This part closes the gear room of a sealed throttle servo and carries its mounts; 1,200 a year, IP67, -40 to +90 °C. Datum: output axis at the seam, y toward the output end, z up, in mm. It holds a 13 x 3.5 bearing from z 1.6 (240 N radial), a 10 x 2 shaft seal from z 5.4 round the 6 mm output shaft, which passes out through the top, and bushes at (4.24, -19.61), (-1.21, -17.09), (3.17, -12.56), seats 3.5 from z 3.5, and (-3.01, -9.27), seat 4 from z 2.3; also 2 mm dowels at (6.45, -7.1) and (-3.5, -26.6), reaching z 4.6. A 9.63 wheel turns round the second bush up to z 3. The 20.5 x 41 case below has a 1.5 lip with a 0.6 sealing cord, and M1.6 threads at (±7.9, 7.2) and (±7.9, -29.2). Rubber mounts take 2.8 flanges with 5 mm holes at (±13.5, 0) and (±13.5, -18).

Everything that needs accuracy opens toward the seam, so I can cut the bearing, seal, bush and dowel seats in one set-up. Their positions then don't depend on turning the part over. It is milled from 6061-T6 bar, the outside first, then tumbled and anodised against weather.

The body is only 6 mm high, with a 12 mm boss rising 2 mm more to house the seal behind a 0.6 mm rim. Inside, the general roof is at 2.3 mm. The gear pocket goes on to 3.5, round the high wheel, which it clears by 0.28 mm. Keeping that pocket round leaves 0.9 mm of wall beside the fourth bush's seat. Blind seats have a slightly smaller pilot hole 0.5 mm deeper, so the reamer reaches full depth, and at least 0.5 mm of roof remains above them.

A rebate 0.4 wide and 0.8 high squeezes the cord against the lip. The flanges start at the seam face and join the body with 1.6 mm fillets. Screw heads sink into 1.7 mm counterbores.

CAD program (CadQuery, mm):

```python
"""Top case. The origin is the middle of the 20.5 x 41 outline, 19 mm below the seam; the brief's datum lies at (0, 11, 19) here."""

import math
import cadquery as cq

WIDTH, LENGTH, HEIGHT, CORNER = 20.5, 41, 25, 2
HIGH_SEAM = 19
TOP_EDGE = 0.4
SEAM_EDGE = 0.15
LEAD_IN = 0.3
BOSS_D, BOSS_H, BOSS_EDGE, BOSS_FOOT = 12, 2, 0.5, 0.2
OUTPUT = (0, 11)
WALL, ROOM_CUT, ROOM_R = 1.75, 4.8, 2  # the sealed room passes inside the corner screws
LIP_WALL = 0.7
REBATE_W = 0.4
REBATE_H = 0.8
ROOF = 21.3
CEILING = 22.5
DOWELS, DOWEL_D, DOWEL_L = [(6.45, 3.9), (-3.5, -15.6)], 2, 8  # ISO 8734: they line up the top case's seats with those of the case below
SCREW_CLEAR = 1.8
COUNTERBORE_D, COUNTERBORE_H = 3.3, 1.7
SCREW_X, SCREW_Y = 7.9, 18.2
CORNERS = [(sx * SCREW_X, sy * SCREW_Y) for sx, sy in ((-1, -1), (1, -1), (1, 1), (-1, 1))]
WING_OUT, WING_Y0, WING_Y1, WING_R0, WING_R1 = 8.5, -13, 17, 4, 3
FLANGE_T = 2.8
PAD_SKIN = 1.3
FLANGE_ROOT = 1.6
MOUNT_X, MOUNT_YS = 13.5, (-7, 11)  # four M2.5 mounting screws with ISO 7089 washers on 27 x 18, tightened to 0.4 N m
MOUNTS = [(sx * MOUNT_X, y) for sx in (-1, 1) for y in MOUNT_YS]
FLANGE_HOLE = 5
SHAFT_HOLE = 6.3
END_FLOAT = 0.1
BEARING_D = 13
BEARING_W = 3.5
HIGH_BEARING = 20.6
SEAL_D = 10
SEAL_TOP = 26.4
MESHES = [(0.3, 10, 26), (0.3, 9, 31), (0.3, 9, 33), (0.4, 10, 25), (0.5, 10, 29)]  # module, pinion, wheel
CENTRES = [m * (pinion + wheel) / 2 for m, pinion, wheel in MESHES]
JOURNAL_D = {1: 2, 2: 2, 3: 2, 4: 2.5}
BUSH_L = {2: 1.4, 2.5: 2.5}  # by the bore
BUSH_WALL = 0.75
SEAT_SPARE, REAM_STOCK, REAM_SHORT = 0.1, 0.2, 0.5
WELL_PINION_D = 7
TOP_WHEEL_D = 10.2
FOURTH_ANGLE, THIRD_ANGLE, SECOND_ANGLE = 252, -28, 226  # each axis as seen from the one that it drives
MOTOR = (-0.7, -10.8)
MOTOR_FACE = 15.5


def polar(centre, radius, angle):
    return centre[0] + radius * math.cos(math.radians(angle)), centre[1] + radius * math.sin(math.radians(angle))


def heading(a, b):
    return math.degrees(math.atan2(b[1] - a[1], b[0] - a[0]))


FOURTH = polar(OUTPUT, CENTRES[4], FOURTH_ANGLE)
THIRD = polar(FOURTH, CENTRES[3], THIRD_ANGLE)
SECOND = polar(THIRD, CENTRES[2], SECOND_ANGLE)
REACH = math.dist(MOTOR, SECOND)
FIRST = polar(MOTOR, CENTRES[0], heading(MOTOR, SECOND) - math.degrees(math.acos((CENTRES[0] ** 2 + REACH ** 2 - CENTRES[1] ** 2) / (2 * CENTRES[0] * REACH))))
AXES = [MOTOR, FIRST, SECOND, THIRD, FOURTH, OUTPUT]
BUSH_ROOF = {1: CEILING, 2: CEILING, 3: CEILING, 4: ROOF}
DOWEL_Z = MOTOR_FACE + SEAT_SPARE
DOWEL_IN_ROOF = DOWEL_Z + DOWEL_L - ROOF
BEARING_ROOF = HIGH_BEARING + BEARING_W + END_FLOAT
BOSS_TOP = HEIGHT + BOSS_H


def case_outline():
    return cq.Sketch().rect(WIDTH, LENGTH).vertices().fillet(CORNER)


def room_outline(grow=0.0):
    """The sealed room, grown all round."""
    x, y = WIDTH / 2 - WALL + grow, LENGTH / 2 - WALL + grow
    cut = ROOM_CUT + grow * (2 - math.sqrt(2))
    half = [(x - cut, -y), (x, cut - y), (x, y - cut), (x - cut, y)]
    points = half + [(-px, py) for px, py in reversed(half)]
    return cq.Sketch().polygon(points + points[:1]).vertices().fillet(ROOM_R + grow)


def flange():
    """The top case's outline with both wing flanges, FLANGE_T thick."""
    seam = cq.Workplane("XY", origin=(0, 0, HIGH_SEAM))
    wings = (
        seam.center(0, (WING_Y0 + WING_Y1) / 2)
        .rect(WIDTH + 2 * (WING_OUT - PAD_SKIN), WING_Y1 - WING_Y0 - 2 * PAD_SKIN)
        .extrude(FLANGE_T)
        .edges("|Z").edges("<Y").fillet(WING_R0 - PAD_SKIN)
        .edges("|Z").edges(">Y").fillet(WING_R1 - PAD_SKIN)
    )
    return (
        wings.union(seam.placeSketch(case_outline()).extrude(FLANGE_T))
        .edges("|Z")
        .filter(lambda e: abs(abs(e.Center().x) - WIDTH / 2) < 0.01 and WING_Y0 < e.Center().y < WING_Y1)
        .fillet(FLANGE_ROOT)
    )


def reamed_seat(d, depth):
    """A seat with a lead-in that goes up from z = 0, in a flat-bottomed pilot hole."""
    pilot = pilot_drill(d)
    return (
        cq.Workplane("XZ")
        .polyline([
            (0, 0),
            (d / 2 + LEAD_IN, 0),
            (d / 2, LEAD_IN),
            (d / 2, depth),
            (pilot / 2, depth),
            (pilot / 2, depth + REAM_SHORT),
            (0, depth + REAM_SHORT),
        ])
        .close()
        .revolve(360, (0, 0, 0), (0, 1, 0))
    )


def pilot_drill(d):
    return round(d - REAM_STOCK, 1)


def bush_seat(n):
    """Diameter and depth of the seat for a bush of compound n. All are blind in this part."""
    bore = JOURNAL_D[n]
    return bore + 2 * BUSH_WALL, BUSH_L[bore] + SEAT_SPARE


rim = cq.Workplane("XY", origin=(0, 0, HIGH_SEAM))

case = rim.placeSketch(case_outline()).extrude(HEIGHT - HIGH_SEAM)
case = case.faces(">Z").edges().chamfer(TOP_EDGE)
case = case.union(flange())
case = case.faces("<Z").edges().chamfer(SEAM_EDGE)
case = case.union(cq.Workplane("XY", origin=(*OUTPUT, HEIGHT)).circle(BOSS_D / 2).extrude(BOSS_H))
case = case.edges(cq.selectors.NearestToPointSelector((*OUTPUT, HEIGHT))).fillet(BOSS_FOOT)
case = case.faces(">Z").edges().chamfer(BOSS_EDGE)

# Pilot for the lip, the seam ring's rebate and the gear pocket
case = case.cut(rim.placeSketch(room_outline(LIP_WALL)).extrude(ROOF - HIGH_SEAM))
case = case.cut(rim.placeSketch(room_outline(LIP_WALL + REBATE_W)).extrude(REBATE_H))
case = case.newObject(case.faces("<Z").val().innerWires()).edges().chamfer(SEAM_EDGE)
# Round the second wheel and the pinions beside it; it leaves a wall round the last compound's bush.
case = case.cut(
    rim.pushPoints([((FIRST[0] + THIRD[0]) / 2, (FIRST[1] + THIRD[1]) / 2)])
    .slot2D(math.dist(FIRST, THIRD) + WELL_PINION_D, WELL_PINION_D, heading(FIRST, THIRD))
    .extrude(CEILING - HIGH_SEAM)
)
case = case.cut(rim.pushPoints([SECOND]).circle(TOP_WHEEL_D / 2).extrude(CEILING - HIGH_SEAM))

# Seats of the upper bearing, the shaft seal, the bushes and the dowels
case = case.cut(
    cq.Workplane("XZ", origin=(*OUTPUT, 0))
    .polyline([
        (0, ROOF),
        (BEARING_D / 2 + LEAD_IN, ROOF),
        (BEARING_D / 2, ROOF + LEAD_IN),
        (BEARING_D / 2, BEARING_ROOF),
        (SEAL_D / 2 + LEAD_IN, BEARING_ROOF),
        (SEAL_D / 2, BEARING_ROOF + LEAD_IN),
        (SEAL_D / 2, SEAL_TOP),
        (SHAFT_HOLE / 2, SEAL_TOP),
        (SHAFT_HOLE / 2, BOSS_TOP),
        (0, BOSS_TOP),
    ])
    .close()
    .revolve(360, (0, 0, 0), (0, 1, 0))
)
for n, roof in BUSH_ROOF.items():
    case = case.cut(reamed_seat(*bush_seat(n)).translate((*AXES[n], roof)))
for at in DOWELS:
    case = case.cut(reamed_seat(DOWEL_D, DOWEL_IN_ROOF).translate((*at, ROOF)))

top = cq.Workplane("XY", origin=(0, 0, HEIGHT))
case = case.copyWorkplane(top).pushPoints(CORNERS).cboreHole(SCREW_CLEAR, COUNTERBORE_D, COUNTERBORE_H)
case = case.copyWorkplane(top).pushPoints(MOUNTS).hole(FLANGE_HOLE)

result = case
```
